Anyone near a robotic mower must be able to stop it with a slap on this large button. It hinges on the deck in two 4.7 mm bearings, 4 mm wide, centred 24 mm either side of the middle and 6 mm above the deck; further positions count forward from that hinge line. A spring, 10 mm across and 18 mm long as fitted, stands on the deck at 41 mm. Two magnets, 6 mm across and 10 mm long, ride in the button at 63 mm, 14 mm either side, with their lower ends 6 mm above the deck at rest; they must sink 4 to 5 mm to signal, and may never fall out. A rim on the deck, 67 by 51 mm and 7 mm high, centred at 49.5 mm, has to fit underneath. Rain and sun; 30,000 yearly.

ASA, coloured through, stays red outdoors. The button is injection moulded with 2.2 mm walls, and the mould parts through the hinge shaft, so the 4.4 mm shaft needs no separate pin.

The body is 76 mm wide, and its front edge lies 81 mm from the hinge. A turn of 4.2° lowers that edge by 5.9 mm, until it meets the deck. A hard slap then goes partly into the deck, not all into the hinge. The magnets sink 63 × sin 4.2° = 4.6 mm.

Behind the hinge a heel rests on the deck and stops the spring from lifting the button further. The magnets sit in tubes open at the bottom. Each is 10 mm long and the gap to the deck is 6 mm, so a magnet whose glue fails still can't drop out.

Ribs carry the load from the roof into the 3 mm hinge tongue. Several inside creases under the shoulders stay sharp, a weak spot to watch in drop tests.

CAD program (CadQuery, mm):

```python
"""Stop button. The hinge line is at y = 39, z = 202, the deck at z = 196; forward is -y."""

import math
import cadquery as cq

DECK = 196
STOP_Z = 202
STOP_WALL = 2.2
STOP_ROOT = 0.8
STOP_PIVOT_Y = 39
STOP_SHAFT = 4.4
STOP_PLAN = [(38, -42, 23, STOP_Z), (37.5, -41, 22.5, 210), (26, -26, 16, 231)]  # half width, front, rear, height
STOP_SCOOP = (40, 19.2, 214)  # finger scoop in the rear face: width, y of its front wall, and height of its floor
STOP_CREASES = [(21, 0, 225), (23, -3, 225)]  # middles of the inside corners beside the sunk field, over the wall and under it
STOP_SPRING_Y = -2
STOP_SPRING_TOP = 214
STOP_RIB_X = 12
SADDLE_X = 24
STOP_MAGNET_AT, STOP_MAGNET = (14, -24), (6, 10)  # one each side, longer than the gap to the deck, so that neither can drop out


def slope(degrees):
    return math.tan(math.radians(degrees))


def whole(half):
    """Corners of the left half, followed by their mirror images."""
    return [*half, *((-x, *rest) for x, *rest in reversed(half) if x)]


def near(point):
    return cq.selectors.NearestToPointSelector(point)


def meeting_edges(body, *parts):
    """The edges of a body that lie on no edge of the parts it was made from."""
    old = cq.Compound.makeCompound([edge for part in parts for edge in part.edges().vals()])
    return body.edges().filter(lambda edge: cq.Vertex.makeVertex(*edge.positionAt(0.4).toTuple()).distance(old) > 1e-3)


def ring(corners, y=0.0):
    """A half section of (r, z), revolved about a vertical axis."""
    return cq.Workplane("XZ", origin=(0, y, 0)).polyline(corners).close().revolve(360, (0, 0, 0), (0, 1, 0))


def placed(tool, points):
    """Copies of a tool at the points and at their mirror images."""
    return cq.Workplane("XY").pushPoints(whole(points)).eachpoint(lambda at: tool.val().moved(at))


def plan(width, length, radius, y=0.0, z=0.0, grow=0.0):
    """A level oblong with round corners, grown outward."""
    w, h, r = width / 2 + grow, length / 2 + grow, radius + grow
    m = r * (1 - math.sqrt(0.5))
    return (
        cq.Workplane("XY", origin=(0, y, z))
        .moveTo(w - r, -h)
        .threePointArc((w - m, m - h), (w, r - h))
        .lineTo(w, h - r)
        .threePointArc((w - m, h - m), (w - r, h))
        .lineTo(r - w, h)
        .threePointArc((m - w, h - m), (-w, h - r))
        .lineTo(-w, r - h)
        .threePointArc((m - w, m - h), (r - w, -h))
        .close()
        .val()
    )


def ruled(wires):
    return cq.Workplane(obj=cq.Solid.makeLoft(wires, True))


def tapered(width, length, radius, y, z0, z1, draft=1.0):
    """A drafted prism: the outline at z0, narrowing toward z1."""
    return ruled([plan(width, length, radius, y, z0), plan(width, length, radius, y, z1, -slope(draft) * abs(z1 - z0))])


def rib(y0, y1, root, tip0, tip1, thick=1.6, draft=0.7):
    """A drafted rib along y from y0 to y1, which stands on the level root."""
    ends = [
        [
            (s * (thick / 2 + slope(draft) * abs(tip - z)), y + way * slope(draft) * abs(z - root), z)
            for s, z in ((-1, root), (-1, tip), (1, tip), (1, root))
        ]
        for y, way, tip in ((y0, 1, tip0), (y1, -1, tip1))
    ]
    return ruled([cq.Wire.makePolygon([cq.Vector(*p) for p in end], close=True) for end in ends])


def stop_body(wall):
    """The stop button's cap; with a wall, the room under it."""
    levels = [
        (half - wall * k, nose + wall * k, tail - wall * k, z + lift)
        for (half, nose, tail, z), k, lift in zip(STOP_PLAN, (1, 1, 1.2), (-wall, -wall / 4, 0))
    ]
    body = ruled([plan(2 * half, tail - nose, 3.5 - wall, (nose + tail) / 2, z) for half, nose, tail, z in levels])
    top, nose = STOP_PLAN[2][3] - wall, STOP_PLAN[2][1]
    side = cq.Workplane("YZ", origin=(-50, 0, 0))
    body = body.cut(
        side.polyline([(-60, 240), (-60, top - 1), (nose + 3, top - 0.5), (40, top - 11), (40, 240)]).close().extrude(100)
    )
    brow = [(nose - 4, top - 7), (nose + 3, top - 3.2), (nose + 12, top - 3.2)]
    field = (
        cq.Workplane("YZ", origin=(-50, 0, 0))
        .moveTo(-60, 240)
        .lineTo(-60, top - 40)
        .lineTo(*brow[0])
        .spline(brow[1:], includeCurrent=True)
        .lineTo(40, top - 12.5)
        .lineTo(40, 240)
        .close()
        .extrude(100)
    )
    flanks = (
        cq.Workplane("XZ", origin=(0, 60, 0))
        .polyline(whole([(14 + wall, 205), (26 + wall, 241)]))
        .close()
        .extrude(120)
    )
    body = body.cut(field.intersect(flanks))
    width, y, z = STOP_SCOOP
    scoop = tapered(width + 2 * wall, 20, 2.5 + wall, y + 10 - wall, z - wall, 240, -3)
    scooped = body.cut(scoop)
    edges = meeting_edges(scooped, body, scoop) if wall else scooped.edges(near((0, y, z)))
    body = edges.fillet(STOP_WALL / 2)
    left, right = whole([STOP_CREASES[bool(wall)]])
    return body.edges(near(left) + near(right)).fillet(STOP_WALL / 2)


room = stop_body(STOP_WALL)
# spring seat
room = room.cut(
    ring(
        [
            (2.4, 232),
            (5.4, 232),
            (5.1, STOP_SPRING_TOP),
            (3.9, STOP_SPRING_TOP),
            (3.8, STOP_SPRING_TOP - 3),
            (2.7, STOP_SPRING_TOP - 3),
        ],
        STOP_SPRING_Y,
    )
)
# magnet seats
r, ledge = STOP_MAGNET[0] / 2, STOP_Z + STOP_MAGNET[1]
seat = ring([(r - 0.9, 232), (r + 1.8, 232), (r + 1.5, STOP_Z), (r + 0.15, STOP_Z), (r + 0.05, ledge), (r - 0.7, ledge)])
room = room.cut(placed(seat, [STOP_MAGNET_AT]))
# ribs from the roof to the tongue
room = room.cut(placed(rib(-12, STOP_PLAN[0][2], 232, STOP_Z + 14, STOP_Z + 2, 1.2), [(STOP_RIB_X, 0)]))

button = stop_body(0).cut(room)

# hinge tongue with its ribs and shaft, and the heel that stops it rising
tail = STOP_PLAN[0][2] - 2
tongue = tapered(2 * SADDLE_X - 4.8, STOP_PIVOT_Y + 14 - tail, 1, (STOP_PIVOT_Y + 14 + tail) / 2, STOP_Z, STOP_Z + 3)
button = button.union(tongue).edges(near((0, tail + 2, STOP_Z + 3))).fillet(STOP_WALL / 2)

heel = tapered(30, 2.2, 0.8, STOP_PIVOT_Y + 12, STOP_Z + 1, DECK)
ribs = placed(
    rib(tail + 0.5, STOP_PIVOT_Y + 12, STOP_Z + 1, STOP_Z - 3, DECK + 1, 2),
    [(STOP_RIB_X, 0), (STOP_RIB_X / 3, 0)],
)
button = meeting_edges(button.union(heel).union(ribs), button, heel, ribs).fillet(STOP_ROOT)

shaft = cq.Workplane(cq.Plane((0, STOP_PIVOT_Y, STOP_Z), (0, 0, -1), (1, 0, 0))).cylinder(2 * SADDLE_X + 5, STOP_SHAFT / 2)
result = button.union(shaft)
```
